Two thin deck sheets close the body of a mobile robot around its arm, and fitters stand on them. This part holds the sheets from below. Datum: the arm's turning axis, y rearward.

- Room: between walls at x ±707, from y -408 to 673.
- The sheets meet at x 0 behind the arm. Their M6 screws: x ±692 at y -320, -20, 280, 580; x ±230 and ±520 at y -394 and 656.
- Support from below: cross bows at y -408 to -402 and 410 to 416, ribs 6 mm wide at x ±412 between them, and a 3 mm partition from wall to wall at y 670 to 673.
- The arm's foot, 750 mm square with 110 mm corner radii, is lowered through it.
- Later a cover of 388 mm radius turns in the same hole.
- Load: one fitter. Outdoors.
- One per machine, 100 machines a year.

What the deck lacks is thread and a stiff edge, so this is a flat frame welded between the walls: 6 mm S355, laser-cut, drilled and tapped. Six millimetres gives an M6 screw one diameter of thread, and the sheets come off without nuts.

The centre hole joins two shapes. A 760 mm square with 110 mm corners lets the foot down with 5 mm to spare on each side. A circle of 392 mm radius clears the turning cover by 4 mm.

Four windows take out about 31 kg where nothing is screwed. The strips that remain follow the supports: at least 35 mm over each rib, 30 mm in line with the ribs from the rear bow to the partition, 32 mm along the walls and 40 mm under the sheets' joint behind the arm. The windows' corners have 30 mm radii.

The front strip is narrowest, 16 mm ahead of the circle, and there a bow stands right under it.

The model, in build123d:

```python
"""Deck rim. y = 0 lies 1280 ahead of the arm's turning axis, and z = 0 is the rim's underside."""

import math
from build123d import *

PITCH = {3: 0.5, 4: 0.7, 5: 0.8, 6: 1, 8: 1.25, 10: 1.5, 12: 1.75, 16: 2, 20: 2.5, 24: 3}
BODY_HALF = 710
SKIN = 3
DECK_START = 872
CABINET_Y = (1950, 2930)
DECK_BOW_YS = (878, 1696)
DECK_RIB_X = 412
RIM_T, RIM_W, TURRET_R = 6, 26, 392
DECK_SCREWS = [(692, y) for y in (960, 1260, 1560, 1860)] + [(x, y) for x in (230, 520) for y in (886, 1936)]
ARM_Y = 1280
BASE_W = 750
BASE_CORNER = 110
SIDES = (1, -1)


def level(z, x=0, y=0, way=1):
    return Plane((x, y, z), (1, 0, 0), (0, 0, way))


def outline(points, inset=0):
    """The face of a polygon (x, y, corner radius), counter-clockwise, drawn in by inset."""
    spots, turns = [Vector(p[0], p[1]) for p in points], []
    for k, here in enumerate(spots):
        a, b = (here - spots[k - 1]).normalized(), (spots[(k + 1) % len(spots)] - here).normalized()
        hand, inward = math.copysign(1, a.cross(b).Z), Vector(-a.Y - b.Y, a.X + b.X)
        here = here + inward * (inset / (1 + a.dot(b)))
        r = points[k][2] if len(points[k]) > 2 else 0
        r = max(r - hand * inset, 2) if r else 0
        half = math.acos(min(a.dot(b), 1)) / 2
        turns.append((here - a * r * math.tan(half), here + (b - a).normalized() * r * (1 / math.cos(half) - 1), here + b * r * math.tan(half)) if r else (here,))
    edges = []
    for turn, following in zip(turns, turns[1:] + turns[:1]):
        edges += [Edge.make_three_point_arc(*turn)] if len(turn) > 1 else []
        edges += [Edge.make_line(turn[-1], following[0])] if (following[0] - turn[-1]).length > 1e-4 else []
    return Face(Wire(edges))


def box_outline(x0, x1, y0, y1, r=0):
    return outline([(x0, y0, r), (x1, y0, r), (x1, y1, r), (x0, y1, r)])


def rod(plane, d, z0, z1, spot=(0, 0), d1=None):
    """A cylinder, or a cone to d1, that stands on a plane from z0 to z1."""
    low = Plane(plane.from_local_coords((*spot, min(z0, z1))), plane.x_dir, plane.z_dir)
    if d1 is None:
        return Solid.make_cylinder(d / 2, abs(z1 - z0), low)
    return Solid.make_cone(*((d / 2, d1 / 2) if z0 < z1 else (d1 / 2, d / 2)), abs(z1 - z0), low)


def drilled(plane, spots, d, depth, above=0):
    add([rod(plane, d, -depth, above, spot) for spot in spots], mode=Mode.SUBTRACT)


def tapped(plane, spots, m, depth, blind=False):
    """Threads at the major diameter; a blind one is drilled four pitches deeper."""
    drilled(plane, spots, m, depth)
    if blind:
        drilled(plane, spots, round((m - PITCH[m]) * 20) / 20, depth + 4 * PITCH[m])


def deck_screws():
    return [(way * x, y) for way in SIDES for x, y in DECK_SCREWS]


half = BODY_HALF - SKIN
with BuildPart() as part:
    with BuildSketch():
        add(box_outline(-half, half, DECK_START, CABINET_Y[0] + SKIN))
        for way in SIDES:
            for x0, x1, front in ((DECK_RIB_X + 15, half - RIM_W - 6, DECK_START + RIM_W), (20, DECK_RIB_X - 15, DECK_BOW_YS[1] + 15)):
                add(box_outline(*sorted((way * x0, way * x1)), front, CABINET_Y[0] - RIM_W - 4, 30), mode=Mode.SUBTRACT)
        with Locations((0, ARM_Y)):
            Circle(TURRET_R, mode=Mode.SUBTRACT)
            RectangleRounded(BASE_W + 10, BASE_W + 10, BASE_CORNER, mode=Mode.SUBTRACT)  # the arm's base goes in here
    extrude(amount=RIM_T)
    tapped(level(RIM_T), deck_screws(), 6, RIM_T)

result = part.part
```
